Design the cross-beam over the working chamber of a bench instrument. It joins two upright walls, at x -169.2 and x 46, which offer M4 screws at y 180, 210 and 240, 6 mm below its working surface.

Two lugs stand on it and butt against its front edge at y 168. Each has M4 screws at y 176 and 189 and a 3 mm dowel at y 182.5, at x -153 and x -20.85. Each lug pulls up with 225 N, acting at y 146.

Three lid hinges are centred at x -134, -64 and 6. Their M4 screws sit at y 240.5, 12.5 mm either side. The moving leaves' M4 button heads, at y 215.5, dip 2.2 mm below the surface and swing up and forward to y 210 as the lid opens.

A top cover is held by M3 screws at x -99 and -29, y 243; its wall stands at y 253 to 255. A bundle of leads comes out of the right lug's back, 7 mm below the surface, and passes down at x -12.35, behind the front edge. That lug's foot covers x -24.85 to -5.85, back to y 196; a round relief of 5 mm runs through it along the beam's top front edge. Liquid spilt on top must run forward, never back or sideways. Quantity: 200 a year.

The lugs' pull makes this a beam of 215 mm span. I mill it from 6061-T6 with a 12 mm floor. As a plain section, 91 mm deep, it bends about 0.05 mm. The pull acts 67.5 mm in front of the section's middle, so it also twists the beam, which lifts the right lug's line of pull by about 0.04 mm more. At its weakest place, across the lead slot and a hinge pocket, bending stress is about 15 MPa, at the top of the rear dam. Twelve millimetres also leaves room for M4 threads in the end faces.

The spill rule shapes the top. A 3 mm dam stands 7 mm high behind the cover's wall, and 2 mm rims stand 4 mm high at both ends. The front stays open. Hinge and cover threads are blind, so the tray does not leak through them. Three pockets, 3 mm deep, clear the moving hinge screws. Closed all round, each would keep about 3.5 mL of a spill, which should run forward, so a groove 6 mm wide and 3 mm deep leads from its middle to the front edge. A wet film stays on the level floor, to be wiped off. The grooves leave 9 mm of floor: across the middle one, bending stress is about 12 MPa, less than at the lead slot.

The lugs locate in depth on the front edge, so their dowels need only fix them sideways: the dowel holes are slots running front to back. The leads drop through an 8 mm slot that is open at the front edge. The right lug's foot covers it, but the lug's relief is open at both ends and would let a spill into the slot, down among the leads. So once the lug is screwed down, I have both ends of the relief filled with silicone, flush with the lug's sides so that the block swings free, and a 3 mm bead run round the foot. Black anodising finishes it.

CAD program (CadQuery, mm):

```python
"""Deck. The black beam over the chamber: it carries the lid's hinges, and the two lugs that hold a swinging block between them. x and y are the brief's; z = 0 is the underside, so the working surface is at z = 12. Its top is a tray, so a spill between the hinges runs forward into the chamber."""

import cadquery as cq

PITCH = {2.5: 0.45, 3: 0.5, 4: 0.7, 5: 0.8}  # ISO metric coarse threads
LEAD_IN = 0.4
SLIP = 0.02
SMALL_DOWEL_D = 3
DOWEL_SLOT = 1  # between the centres of a slot that holds a dowel one way only
LID_BAY = 220
RIB_T = 10
SCREEN_BAY = 118
INSIDE = (LID_BAY + RIB_T + SCREEN_BAY) / 2
RIB_X0 = LID_BAY - INSIDE
LID_X = RIB_X0 - LID_BAY / 2
COVER_Y = 253
COVER_TAB_Y = 239
CHEEK_T = 4.76
WALL_X = CHEEK_T - INSIDE
WALL_Y = 168
DECK_T = 12
DECK_YS = (180, 210, 240)
DAM_Y, DAM_T, DAM_H, RIM_T, RIM_H, TRAY_R = COVER_Y + 3, 3, 7, 2, 4, 7  # the deck's upstands, behind the top cover's wall and at both ends
CENTRE_X = -86
BLOCK_W = 120
BLOCK_X0, BLOCK_X1 = CENTRE_X - BLOCK_W / 2, CENTRE_X + BLOCK_W / 2
BUSH_T = 1
LUG_LEFT_T = 12
LUG_Y1 = 196
LUG_SCREW_YS = (176, 189)
LUG_SCREW_IN = 4
END_FLOAT = 0.15  # play between the block and the right lug's bush
LUG_LEFT_X, LUG_RIGHT_X = BLOCK_X0 - BUSH_T, BLOCK_X1 + BUSH_T + END_FLOAT  # their inner faces
DECK_SLOT_IN = 12.5
DECK_SLOT_W = 8
LUG_DOWEL_Y = sum(LUG_SCREW_YS) / 2
LUG_DOWEL_IN = 5
HINGE_Y = 228
HINGE_X = 70
HINGE_L = 40
HINGE_LEAF = 20
HINGE_PITCH = 25
DRAIN_W = 6  # of the groove that empties each hinge pocket
HINGE_XS = [LID_X + k * HINGE_X for k in (-1, 0, 1)]


def oblong(x0, x1, y0, y1, z, height):
    return cq.Workplane(origin=(x0, y0, z)).box(x1 - x0, y1 - y0, height, centered=False)


def tapped(body, face, points, d, depth):
    """A blind thread with its core hole running on."""
    core_d, core_depth = d - PITCH[d], depth + 2 * PITCH[d]
    return body.copyWorkplane(face).pushPoints(points).cboreHole(core_d, d, depth, core_depth)


def slotted(body, face, points, d, depth):
    """A slot with its lead-in, that slides over a dowel and leaves it free one way."""
    width = d + SLIP
    mouth = width + 2 * LEAD_IN
    body = body.copyWorkplane(face).pushPoints(points).slot2D(DOWEL_SLOT + width, width, 90).cutBlind(-depth)
    return body.copyWorkplane(face).pushPoints(points).slot2D(DOWEL_SLOT + mouth, mouth, 90).cutBlind(-LEAD_IN, taper=45)


COVER_SPOTS = [(LID_X + s * HINGE_X / 2, COVER_TAB_Y + 4) for s in (-1, 1)]
LUG_XS = (LUG_LEFT_X - LUG_LEFT_T / 2, LUG_RIGHT_X + LUG_SCREW_IN)
LUG_SPOTS = [(x, y) for x in LUG_XS for y in LUG_SCREW_YS]
LUG_DOWEL_SPOTS = [(x, LUG_DOWEL_Y) for x in LUG_XS]
DECK_BOLT_SPOTS = [(x + k * HINGE_PITCH / 2, HINGE_Y + HINGE_PITCH / 2) for x in HINGE_XS for k in (-1, 1)]

top = cq.Workplane("XY", origin=(0, 0, DECK_T))
left_end = cq.Workplane("ZY", origin=(WALL_X, 0, DECK_T / 2))
right_end = cq.Workplane("YZ", origin=(RIB_X0, 0, DECK_T / 2))

x0, x1 = WALL_X + RIM_T, RIB_X0 - RIM_T
deck = oblong(WALL_X, RIB_X0, WALL_Y, DAM_Y + DAM_T, 0, DECK_T + DAM_H)
deck = deck.cut(oblong(WALL_X, RIB_X0, WALL_Y, DAM_Y, DECK_T + RIM_H, DAM_H))
deck = deck.cut(oblong(x0, x1, WALL_Y, DAM_Y, DECK_T, RIM_H).edges("|Z and >Y").fillet(TRAY_R))

# the block's leads go down here; silicone round the right lug's foot keeps a spill out
deck = deck.cut(
    cq.Workplane(origin=(LUG_RIGHT_X + DECK_SLOT_IN, WALL_Y, 0))
    .slot2D(2 * (LUG_Y1 - WALL_Y) - 4, DECK_SLOT_W, 90)
    .extrude(DECK_T)
)

for x in HINGE_XS:  # clears the moving leaves' screws
    pocket = oblong(x - HINGE_L / 2 - 2, x + HINGE_L / 2 + 2, HINGE_Y - HINGE_LEAF - 2, HINGE_Y + 5, DECK_T - 3, 3)
    deck = deck.cut(pocket.edges("|Z").fillet(4))
    deck = deck.cut(oblong(x - DRAIN_W / 2, x + DRAIN_W / 2, WALL_Y, HINGE_Y - HINGE_LEAF, DECK_T - 3, 3))  # drains the pocket forward

deck = deck.copyWorkplane(top).pushPoints(LUG_SPOTS).hole(4, DECK_T)
deck = tapped(deck, top, DECK_BOLT_SPOTS, 4, 8.2)  # blind, so that the tray is tight
deck = tapped(deck, top, COVER_SPOTS, 3, 7)
deck = slotted(deck, top, LUG_DOWEL_SPOTS, SMALL_DOWEL_D, LUG_DOWEL_IN + 1)
deck = tapped(deck, left_end, [(0, y) for y in DECK_YS], 4, 9)
deck = tapped(deck, right_end, [(y, 0) for y in DECK_YS], 4, 12)

result = deck
```
